- The moving table of a rodless air cylinder.
- Datum: bore axis and carriage middle; x along the stroke, y toward the payload, z upward.
- Payload face at y = 53, with eight M6 threads at x = ±30 and ±60, z = ±25.
- It runs on a prism rail centred at y = 33: 47 mm across, top at y = 39, neck 36 mm wide. Four plastic bearing strips, 141.2 mm long, lie against the rail's 45° faces. Their backs are at z = ±28.5, and they fit a 15 mm channel.
- Play must be adjustable from above, through a 2 mm steel plate on the upper strips.
- Two blocks on the piston's carrier push at x = ±22.5, between z = 31 and 37.5, y = -16.5 to 16.5.
- Wiper plates fasten to both ends by M4 screws at y = 45.5, z = ±27.5. Grease enters beside them.
- 675 N on the payload face, along y or z; 386 N thrust. 3,000 a year.

One profile can wrap the rail, form the table and reach over the barrel. It is extruded in 6063-T6, sawn to 142 mm, machined and anodised. A bolted arm would add a joint in the thrust path.

The channel opens toward the barrel through a 38.6 mm mouth, 1.3 mm clear of the neck at each side. When the payload pulls, each 3 mm lip takes 338 N. A side load, with its 20 mm lever, puts about 700 N on one lip. At the full 12 mm overhang that is about 39 MPa.

The upper flange is milled back to a stem 45 mm wide and 8.5 mm thick. Pushed at its tip, 39 mm out, it sees 386 × 39 / 2,870 = 5 MPa.

Eight M5 threads through the flank take set screws that press the plate; 0.8 mm of room above it allows adjustment. A tapped hole and cross-drilling at each end lead grease to the rail. The M6 holes pass 12.5 mm into the channel, so payload screws must be shorter.

The model, in CadQuery:

```python
"""Carriage."""

from math import radians, tan
import cadquery as cq

PITCH = {3: 0.5, 4: 0.7, 5: 0.8, 6: 1.0}
LEAD_IN = 0.3
DRILL_POINT = 118
DIE_R = 0.4  # least corner of an extrusion
CARRIER_W = 33
PRISM_Y = 33
CARRIAGE_L, CARRIAGE_W, TABLE_Y, TABLE_W, FLANK_Y0, FLANK_Y1 = 142, 72.5, 53, 64, 22.5, 47
FLANK_Z = CARRIAGE_W - TABLE_W / 2
STEM_W, STEM_T, STEM_FILLET = 45, 8.5, 2
CHANNEL_H, CHANNEL_Z, MOUTH_W, ADJUST_ROOM = 15, 28.5, 38.6, 0.8
TABLE_M, TABLE_SPANS, TABLE_ROWS = 6, (60, 120), 50
ADJUSTER_M = 5
ADJUSTER_PITCH = 40
ADJUSTER_ROWS = 9
BRAKE_PORT_MOUTH = 6.4
PLATE_T = 2
END_SCREW_M = 4
END_SCREW_Y = 45.5
END_SCREW_Z = 27.5
END_TAP_L, END_DRILL_L = 6.1, 7.2
NIPPLE_M = 5
NIPPLE_Y = 46.5
NIPPLE_Z = -14
NIPPLE_TAP_L, GREASE_L, GREASE_D, GREASE_AT = 7, 15, 3, 12.5
ADJUSTER_POINTS = [((k - 1.5) * ADJUSTER_PITCH, PRISM_Y + y * ADJUSTER_ROWS / 2) for k in range(4) for y in (-1, 1)]
TABLE_POINTS = [(x, z * TABLE_ROWS / 2) for z in (-1, 1) for x in sorted(s * span / 2 for span in TABLE_SPANS for s in (-1, 1))]


def hole(at, along, d, depth, thread=None, mouth=None, point=DRILL_POINT):
    """The room of a drilled hole; thread is (diameter, length), mouth the diameter of a 90 degree countersink."""
    first = thread[0] if thread else d
    outline = [(0, 0), ((mouth or first) / 2, 0)]
    if mouth:
        outline.append((first / 2, (mouth - first) / 2))
    if thread:
        outline += [(first / 2, thread[1]), (d / 2, thread[1])]
    outline += [(d / 2, depth), (0, depth + d / 2 / tan(radians(point / 2)))]
    room = cq.Workplane("XZ").polyline(outline).close().revolve(360, (0, 0, 0), (0, 1, 0))
    return room.val().moved(cq.Location(cq.Plane(at, (0, 0, 1), along)))


def tapped(at, along, m, length, depth, point=DRILL_POINT):
    return hole(at, along, m - PITCH[m], depth, (m, length), m + 2 * LEAD_IN, point)


CHANNEL_TOP = CHANNEL_Z + PLATE_T + ADJUST_ROOM
CHANNEL_ROOF = PRISM_Y + CHANNEL_H / 2


def carriage_section():
    table, mouth, lip, stem_end, stem_z = TABLE_W / 2, MOUTH_W / 2, PRISM_Y - CHANNEL_H / 2, -CARRIER_W / 2, FLANK_Z - STEM_T
    points = [(TABLE_Y, -table), (TABLE_Y, table), (FLANK_Y1, FLANK_Z), (stem_end, FLANK_Z), (stem_end, stem_z), (FLANK_Y0, stem_z),
              (FLANK_Y0, mouth), (lip, mouth), (lip, CHANNEL_TOP), (CHANNEL_ROOF, CHANNEL_TOP), (CHANNEL_ROOF, -CHANNEL_Z),
              (lip, -CHANNEL_Z), (lip, -mouth), (FLANK_Y0, -mouth), (FLANK_Y0, -table)]
    return cq.Sketch().polygon(points + points[:1]).vertices().fillet(DIE_R)


carriage = cq.Workplane("YZ").placeSketch(carriage_section()).extrude(CARRIAGE_L / 2, both=True)

# the flange is cut back to the stem
beside_stem = (
    cq.Workplane("XY")
    .box(CARRIAGE_L, CARRIAGE_W, FLANK_Z, centered=False)
    .edges("|Z")
    .fillet(STEM_FILLET)
    .translate((STEM_W / 2, FLANK_Y0 - CARRIAGE_W, 0))
)
carriage = carriage.cut(beside_stem).cut(beside_stem.mirror("YZ"))

carriage = (
    carriage.copyWorkplane(cq.Workplane("XY", origin=(0, 0, FLANK_Z)))
    .pushPoints(ADJUSTER_POINTS)
    .cskHole(ADJUSTER_M, ADJUSTER_M + 2 * LEAD_IN, 90, FLANK_Z - CHANNEL_TOP)
)
carriage = (  # the port of the brake that isn't fitted
    carriage.copyWorkplane(cq.Workplane("XY", origin=(0, 0, FLANK_Z)))
    .pushPoints([(0, PRISM_Y)])
    .cskHole(ADJUSTER_M, BRAKE_PORT_MOUTH, 90, FLANK_Z - CHANNEL_TOP)
)

for x, z in TABLE_POINTS:
    carriage = carriage.cut(hole((x, TABLE_Y, z), (0, -1, 0), TABLE_M, TABLE_Y - CHANNEL_ROOF, mouth=TABLE_M + 2 * LEAD_IN))

for end in (1, -1):
    x, inward = end * CARRIAGE_L / 2, (-end, 0, 0)
    for z in (END_SCREW_Z, -END_SCREW_Z):
        carriage = carriage.cut(tapped((x, END_SCREW_Y, z), inward, END_SCREW_M, END_TAP_L, END_DRILL_L, 180))
    carriage = carriage.cut(tapped((x, NIPPLE_Y, end * NIPPLE_Z), inward, NIPPLE_M, NIPPLE_TAP_L, GREASE_L))
    carriage = carriage.cut(hole((x - end * GREASE_AT, CHANNEL_ROOF, end * NIPPLE_Z), (0, 1, 0), GREASE_D, NIPPLE_Y - CHANNEL_ROOF))

result = carriage
```
